- On top of a welding robot's elbow is a spare mounting point. This part keeps its threads closed, and clamps a customer's thin bracket or hose strap when there is one.
- Datum: middle between two M6 threads, 28 mm apart and 10 mm deep, in an aluminium casting.
- Machined land round them: about 53 mm along the line of the threads and 35 mm across.
- The screws supplied are M6 × 12. They must still hold with a 2 mm strap underneath.
- Load: screw tension, and the strap's pull.
- Spatter, dust. One per robot, 1,500 robots a year.

The screw length limits the thickness. With a 4 mm plate, an M6 × 12 screw reaches 8 mm into the thread, and 6 mm with a 2 mm strap below, which is one diameter. A thicker plate would leave too little thread, and a thinner one would bow more between the screws when it clamps a strap.

At 48 × 24 mm it stays within the machined land, with 4 mm corner radii. The two 6.6 mm holes are 28 mm apart and leave 6.7 mm of metal at each end.

S235 is stiff, cheap and indifferent to spatter. The piece is a plain laser-cut blank. It is zinc plated rather than painted, because paint would be crushed under the screw heads each time a customer refits it.

CAD program (FreeCAD, mm):

```python
"""Accessory plate. The middle between the two threads is at x = 160, y = 0, and the underside lies on the land at z = 0."""

import FreeCAD as App
import Part
from FreeCAD import Vector

MOTOR_PLATE = 4
CROWN_SCREWS = [(146, 0), (174, 0)]


def oblong(u0, u1, v0, v1, r, thickness):
    box = Part.makeBox(u1 - u0, v1 - v0, thickness, Vector(u0, v0, 0))
    corners = [e for e in box.Edges if abs(e.CenterOfMass.z - thickness / 2) < 1e-4]
    return box.makeFillet(r, corners)


def lid(outline, screws, thickness, d):
    holes = [Part.makeCylinder(d / 2, thickness + 2, Vector(x, y, -1)) for x, y in screws]
    return outline.cut(holes)


result = lid(oblong(136, 184, -12, 12, 4, MOTOR_PLATE), CROWN_SCREWS, thickness=MOTOR_PLATE, d=6.6)
Part.show(result)
```
